Design the wheel that drives the reducer of the forearm's roll axis. It goes on the reducer's hollow input shaft, against a shoulder, which is the datum.

The seat is 55 mm in diameter and 12 mm long, with a round-ended key 6 mm wide and 12 mm long that stands 2.5 mm out of it. The driving pinion has 44 teeth of module 2, 12 mm wide, in the plane from 0 to 12 mm; its axis is 120 mm away. The next wheel's teeth begin at 26 mm. The shaft's end face carries a thrust bearing and must stay free.

Peak torque on the wheel is 34 N m, top speed 1,870 rpm, in oil. It is carried on the moving elbow, so weight counts. 300 are needed yearly.

With 44 teeth on the pinion and 120 mm between centres, module 2 gives this wheel 76 teeth and a tip diameter of 156 mm. The pitch line runs at about 15 m/s, so it is hobbed in 16MnCr5, case-hardened and ground.

A solid disc would weigh about 1.5 kg. I turn a recess 8 mm deep into one face, from 74 to 134 mm in diameter. That takes off 0.6 kg and leaves a 4 mm web between the hub and a rim that is 6.5 mm thick under the teeth.

The wheel is exactly as wide as its seat, 12 mm, so nothing stands past the shaft's end face. At peak torque the short key bears 34 / 0.0275 = 1,240 N on 15 mm², about 80 MPa. The bore has 0.04 mm of clearance for a bonding compound, which takes the play out of the key.

The model, in CadQuery:

```python
"""Roll gear."""

import math
import cadquery as cq

BOND = 0.04
LEAD_IN = 0.5
KEY = 6
KEYWAY_RISE = 2.8
MODULE = 2
TEETH = 76
BACKLASH = 0.06  # each wheel of a pair gives this backlash
GEAR_WIDTH = 12
GEAR_WEB = 4
GEAR_RIM = 6.5


def polar(r, angle):
    return r * math.cos(math.radians(angle)), r * math.sin(math.radians(angle))


def tooth_flank(module, teeth, backlash):
    """(radius, half the tooth's angle) at root, pitch and tip of a 20 degree involute."""
    pitch = module * teeth / 2
    base, root, tip = pitch * math.cos(math.radians(20)), pitch - 1.25 * module, pitch + module

    def involute(r):
        a = math.acos(base / r)
        return math.tan(a) - a

    half = (math.pi * module / 2 - backlash) / (2 * pitch) + involute(pitch)
    return [(r, math.degrees(half - involute(r))) for r in (root, pitch, tip)]


def tooth_outline(flank, teeth):
    (root, foot), (pitch, middle), (tip, land) = flank
    outline = cq.Workplane("XY").moveTo(*polar(root, -foot))
    for k in range(teeth):
        at = k * 360 / teeth
        if k:
            outline = outline.lineTo(*polar(root, at - foot))
        outline = (
            outline.threePointArc(polar(pitch, at - middle), polar(tip, at - land))
            .lineTo(*polar(tip, at + land))
            .threePointArc(polar(pitch, at + middle), polar(root, at + foot))
        )
    return outline.close()


ROLL_INPUT_D = 55
HUB_D = 74

bore = ROLL_INPUT_D + BOND
tip_d = MODULE * (TEETH + 2)
rim_bore = tip_d - 4.5 * MODULE - 2 * GEAR_RIM

# Toothed wheel with a lead-in at both ends of the bore
wheel = (
    tooth_outline(tooth_flank(MODULE, TEETH, BACKLASH), TEETH)
    .extrude(GEAR_WIDTH)
    .faces(">Z")
    .workplane(origin=(0, 0, 0))
    .hole(bore)
    .edges(cq.selectors.BoxSelector((-1, -1, -1), (1, 1, GEAR_WIDTH + 1)))
    .chamfer(LEAD_IN)
)

# Keyway
top = bore / 2 + KEYWAY_RISE
keyway = cq.Workplane("XY").box(top, KEY, GEAR_WIDTH, centered=(False, True, False))

# A large wheel is a rim on a thin web
recess = (
    cq.Workplane("XY", origin=(0, 0, GEAR_WEB))
    .circle(rim_bore / 2)
    .circle(HUB_D / 2)
    .extrude(GEAR_WIDTH - GEAR_WEB)
)

result = wheel.cut(keyway).cut(recess)
```
